Six places on a harvester head need a stop that keeps a pivot pin from creeping out endways. Four are the ends of 40 mm pins, flush with the faces of the plates that hold them; two are the ends of 35 mm pins, flush with the sides of a fork. Bores in the plates may have a 1 mm chamfer. Each pin end has a central M12 thread, 22 mm deep in the larger pins and 24 mm in the smaller. Thrust from the moving parts goes into the plates by other faces, so only creep and vibration act here. Mud and rain reach all six. With 120 heads a year that makes 720.

A single size for both pins saves a drawing and a bin, so the larger pin decides. The cap is a plain disc of 56 mm. It overlaps a 40 mm bore by 8 mm all round, of which 7 mm bears on flat plate outside the chamfer, and a 35 mm bore by more.

One M12 bolt through a 13.5 mm hole holds it to the pin. At 8 mm thick, a 25 mm bolt still enters the pin by 17 mm, or 15 mm with a 2 mm lock washer, and doesn't reach the bottom of either thread.

With no thrust to carry, mild steel S235 is enough. The disc is laser cut and needs no machining. Tumbling breaks its edges, and zinc plating keeps it from rusting to the pin.

The part in build123d (millimetres):

```python
"""Pin cap."""

from build123d import *

CAP_D, CAP_T = 56, 8
CLEAR = {3: 3.4, 4: 4.5, 5: 5.5, 6: 6.6, 8: 9, 10: 11, 12: 13.5, 16: 17.5}
BOTTOM = (Align.CENTER, Align.CENTER, Align.MIN)

with BuildPart() as piece:
    Cylinder(CAP_D / 2, CAP_T, align=BOTTOM)
    Hole(CLEAR[12] / 2)

result = piece.part
```
